Each of the robot's six main joint drives reads its output angle from a magnet that faces an encoder chip. I need the piece that holds this magnet on the end of a rod.

Take the magnet's face toward the chip as z = 0, with z running up the rod. The magnet is 6 mm in diameter and 2.5 mm thick. The rod is ground stainless, 3 mm h6, and its end rests on the magnet's back at z = 2.5. A motor shaft, 8 mm in diameter and turning at up to 1,000 rpm, surrounds the rod from z = 6.5 upward and must not be touched. Around the piece, from z = 4 upward, is a brake with a 13 mm bore.

The rod turns at 60°/s at most, so the only load is the magnet's weight. The air is dry and reaches about 60 °C. Nothing here may disturb the magnetic field. We need 240 a year.

The piece has to centre a magnet on a rod and stay out of the field, so it must not be steel. It is tiny and almost unloaded. I print it in resin, which gives finer walls than sintered nylon and needs no tool for 240 a year.

It is a plain sleeve, 8 mm in diameter and 6 mm long. One end has a 6.05 mm pocket, 2.5 mm deep, so the magnet sits flush. The wall round it is just under 1 mm. A 3.05 mm bore runs on for 3.5 mm and takes the rod.

Printed bores are too rough for a press fit, so both joints are glued, and 0.05 mm on the diameter leaves room for the adhesive. At 6 mm long the sleeve stops 0.5 mm short of the spinning shaft. Its outside clears the brake's bore by 2.5 mm all round.

The part in build123d (millimetres):

```python
"""Magnet cup."""

from build123d import *

Z = Vector(0, 0, 1)
CUT = Mode.SUBTRACT
BOND = 0.1  # play for glue in a printed hole, on the diameter; the rod's bore and the magnet's pocket take half of it
ENCODER_ROD = (3, 80)
MAGNET, MAGNET_CUP = (6, 2.5), (8, 6)


def peg(at, way, d, length):
    return Solid.make_cylinder(d / 2, length, Plane(Vector(at), z_dir=Vector(way)))


def bore(spots, way, d, depth):
    """Holes that run from each spot along way."""
    add([peg(at, way, d, depth) for at in spots], mode=CUT)


def turned(profile):
    """The revolved solid of a closed (r, z) outline."""
    return Solid.revolve(Face(Wire.make_polygon([(r, 0, z) for r, z in profile])), 360, Axis.Z)


def ring(outer, inner, z0, z1):
    return turned([(inner / 2, z0), (outer / 2, z0), (outer / 2, z1), (inner / 2, z1)])


with BuildPart() as cup:
    add(ring(MAGNET_CUP[0], ENCODER_ROD[0] + BOND / 2, 0, MAGNET_CUP[1]))
    bore([(0, 0, 0)], Z, MAGNET[0] + BOND / 2, MAGNET[1])

result = cup.part
```
